The cage of a trunk-climbing robot has two welded sides. This is the upper long member of a side. Lengths are from the middle post's centre, positive to the rear.

- Below it: posts 50.8 mm wide, at −434.4 to −409, at 0 (6.35 mm thick) and at 500 to 525.4.
- On its inner side: a 25.4 mm square cross member, centred at 520.3.
- On top: strut sockets about 32 mm wide at −294, −120 and 294.
- Lifting eyes of 4.8 mm plate lap its inner side by 20 mm, at −200 and 480. Any one may pull up with 1,000 N.
- Up to three cables, 7, 7 and 4 mm thick, must pass from the rear to the front, safe from falling fronds.
- Everything is welded on. Rain and sawdust. Four are needed yearly.

A box section does two jobs here: beam and cable duct. I choose 50.8 × 25.4 × 1.6 mm in aluminium 6063-T6, laid flat. It is as wide as the posts, and its 25.4 mm side takes the eyes' 20 mm lap. The inside, 47.6 × 22.2 mm, lets the three cables lie side by side, so the ends stay open.

The worst load is 1,000 N at the front eye, between posts 422 mm apart: 1,000 × 200 × 222 ÷ 422 = 105 N m. Over a section modulus of 2,045 mm³ that is 51 MPa, below the roughly 65 MPa that welding leaves in this alloy.

The rail is sawn square, 975 mm long, from −442 to 533. It stands 7.6 mm past both end posts, which leaves a ledge for their welds, and finishes flush with the cross member's back. It has no holes, so left and right are the same piece. The cables bend down over both ends, and the sharp edges of a plain saw cut would chafe them. So I round these edges to 0.5 mm, inside and out, which leaves 0.6 mm of the 1.6 mm wall flat between them.

The part in CadQuery (millimetres):

```python
"""Top rail."""

import cadquery as cq

CAGE_FRONT = -442
CAGE_REAR = 533
RAIL_W = 50.8
RAIL_H = 25.4
RAIL_WALL = 1.6
END_ROUND = 0.5


def bar(w, h, x0, x1, wall=0):
    """A flat bar or box section along x in the open part."""
    section = cq.Workplane("YZ").workplane(offset=x0).rect(w, h)
    if wall:
        section = section.rect(w - 2 * wall, h - 2 * wall)
    return section.extrude(x1 - x0)


result = (
    bar(RAIL_W, RAIL_H, CAGE_FRONT, CAGE_REAR, RAIL_WALL)
    .faces("<X or >X")
    .edges()
    .fillet(END_ROUND)  # the cables bend down over both ends
)
```
